Four of these hold a drone's spray tank, one at each leg. Datum: the top edge of a flat milled on the upright leg housing, which is 13.6 mm wide and 40 mm high.

- The flat has M5 threads 7 and 25 mm below its top edge.
- The tank's ear has its bolt axis, vertical, 40.5 mm out from the flat and in line with its middle. The ear's top face lies 90 mm below the datum. A 12 mm metal sleeve passes through the ear, and an M5 bolt comes up through it.
- The tank's side wall is 17 mm from the bolt's axis, measured across the flat.
- Each bears 130 N downward in a hard landing, and 88 N sideways, along the flat's width.
- Crop spray. 2,000 a year.

The ear is both further out and lower than the flat, so the piece is a cranked bar: an upright head, a slope at 45 degrees and an upright foot. It is milled from a 6061 block, since a bent strip would give sideways.

I make it 12 mm thick, which the 13.6 mm flat still backs fully and which stays 11 mm from the tank. The head is 10 mm deep, with two 5.5 mm holes for its screws. The foot is 16 mm long, so the ear's 12 mm sleeve, when centred on its bolt, bears on metal all round. An M5 thread goes 12 mm up into it.

Sideways, 88 N acts 58 mm below the head's end: 5.1 N m on 240 mm³, or 21 MPa. Downward, 130 N at 35.5 mm gives 4.6 N m on 200 mm³, or 23 MPa. Together that is far under the alloy's strength; the thickness is there to keep the tank from swaying. The bends of the crank have 4.5 mm radii, except the heel, where the slope leaves the flat: that corner is sharp.

The model, in CadQuery:

```python
"""Hanger."""

import cadquery as cq

PITCH = {3: 0.5, 4: 0.7, 5: 0.8, 6: 1, 8: 1.25}  # ISO 261 coarse threads
CLEAR = {3: 3.4, 4: 4.5, 5: 5.5, 6: 6.4, 8: 8.4}  # ISO 273 clearance holes
RING_R = 224
EYE_OFFSET = 27
EAR_T = 14
END_PIN = 34
HOUSING_FLAT = 10.5
HANGER_SCREWS = (-79, -97)
HANGER_THREAD = 12
HANGER_FLAT = (-112, -72)
SIDE_EYE = cq.Vector(RING_R, -EYE_OFFSET, -EAR_T / 2)
CORNER_EYE = cq.Vector((cq.Location((0, 0, 0), (0, 0, 1), -60) * cq.Location((RING_R, EYE_OFFSET, -EAR_T / 2))).toTuple()[0])
BRACE_WAY = (SIDE_EYE - CORNER_EYE).normalized()
LEG_AT = CORNER_EYE + BRACE_WAY * END_PIN
EAR_Y = 100
EAR_TOP = -162
HANGER_T, HANGER_HEAD, HANGER_FOOT, HANGER_HEEL, HANGER_KNEE, HANGER_BLEND = 12, 10, 16, -109, -104, 4.5
HANGER_REACH = -LEG_AT.y - EAR_Y


def tapped(start, d, depth):
    """A blind tapped hole: the thread, and the drilled hole that runs three pitches further."""
    plane = cq.Workplane("XZ", origin=start)
    thread = plane.circle(d / 2).extrude(-depth)
    drilled = plane.circle((d - PITCH[d]) / 2).extrude(-(depth + 3 * PITCH[d]))
    return thread.union(drilled)


def hanger_bar():
    """A cranked bar: x from the leg housing's axis, 10.5 mm behind the flat, toward the tank's ear; y up from a level 72 mm above the flat's top edge."""
    top, front, near, far = HANGER_FLAT[1] - 0.5, HOUSING_FLAT + HANGER_HEAD, HANGER_REACH - HANGER_FOOT / 2, HANGER_REACH + HANGER_FOOT / 2
    return (
        cq.Workplane("XY")
        .polyline([
            (HOUSING_FLAT, top),
            (HOUSING_FLAT, HANGER_HEEL),
            (near, HANGER_HEEL - near + HOUSING_FLAT),
            (near, EAR_TOP),
            (far, EAR_TOP),
            (far, HANGER_KNEE - far + front),
            (front, HANGER_KNEE),
            (front, top),
        ])
        .close()
        .extrude(HANGER_T / 2, both=True)
        .edges("|Z")
        .filter(lambda e: e.Center().x > HOUSING_FLAT + 1 and EAR_TOP + 1 < e.Center().y < top - 1)
        .fillet(HANGER_BLEND)
        .edges("|Z").edges(">Y").edges(">X")
        .fillet(2)
    )


screws = (
    cq.Workplane("YZ", origin=(HOUSING_FLAT, 0, 0))
    .pushPoints([(y, 0) for y in HANGER_SCREWS])
    .circle(CLEAR[5] / 2)
    .extrude(HANGER_HEAD)
)

result = hanger_bar().cut(screws).cut(tapped((HANGER_REACH, EAR_TOP, 0), 5, HANGER_THREAD))
```
